Two plastic half-shells meet along the roof of a robot arm, and something under the seam must hold them together at two places.

- Shell wall: 2.5 mm ABS. The roof is flat to within 0.1 mm along the seam over the link's length, and falls 0.6° to each side.
- Screws: countersunk M3 × 6, from outside; two in each shell, 10 mm apart along the seam and 10 mm from it.
- Room: a motor stands 11 mm below the shells' outer face.
- The link stays on one shell when the other is taken off, and nobody can reach behind it with a spanner.
- The shells come off at every service, so the threads are used often.
- 1,200 a year, two for each arm.

Threads that are used at every service don't belong in 2.5 mm of plastic, and loose nuts can't be held from behind. A small steel plate with four tapped holes solves both.

I cut it by laser from 3 mm DC01, tap it, tumble off the burrs and zinc-plate it. An M3 thread gets six turns in 3 mm, and a 6 mm screw through the shell just fills it.

The plate is 18 × 28 mm with 2 mm corners, which leaves 4 mm from each hole's centre to the edge. It stays flat: the roof's fall leaves a gap of only 0.15 mm under the seam. Shell, gap and link together take less than 6 mm of the 11 mm above the motor. The hole pattern is symmetrical, so the link can't be fitted the wrong way round.

The model, in build123d:

```python
"""Cover link."""

import math
from build123d import *

PANEL_T = 3


def corners(dx, dy, x=0, y=0):
    """The four places of a dx by dy pattern about (x, y)."""
    return [(x + i * dx / 2, y + j * dy / 2) for i, j in ((-1, -1), (1, -1), (1, 1), (-1, 1))]


def oblong(length, width, r, x=0, y=0):
    return [(u, v, r) for u, v in corners(length - 2 * r, width - 2 * r, x, y)]


LINK_L, LINK_W, LINK_SCREWS = 18, 28, corners(10, 20)  # links under the seam


def wrap(circles, grow=0.0):
    """Centre, radius, start and end of each arc of a plan, which is offset outward by grow."""
    circles = [(Vector(x, y), r + grow) for x, y, r in circles]
    normals = []
    for (a, ra), (b, rb) in zip(circles, circles[1:] + circles[:1]):
        lean = (ra - rb) / (b - a).length
        lean = math.copysign(1, lean) if abs(lean) > 1 - 1e-9 else lean
        normals.append((b - a).normalized().rotate(Axis.Z, -math.degrees(math.acos(lean))))
    return [(centre, r, centre + normals[k - 1] * r, centre + normals[k] * r) for k, (centre, r) in enumerate(circles)]


def plan(circles, z=0.0, grow=0.0):
    """A plan as a face at height z."""
    arcs, edges, lift = wrap(circles, grow), [], Vector(0, 0, z)
    for (centre, r, start, end), following in zip(arcs, arcs[1:] + arcs[:1]):
        edges.append(Edge.make_tangent_arc(start + lift, Vector(0, 0, 1).cross((start - centre) / r), end + lift))
        if (following[2] - end).length > 1e-4:
            edges.append(Edge.make_line(end + lift, following[2] + lift))
    return Face(Wire(edges))


with BuildPart() as link:
    extrude(plan(oblong(LINK_L, LINK_W, 2)), PANEL_T)
    with Locations(LINK_SCREWS):
        Hole(3 / 2)

result = link.part
```
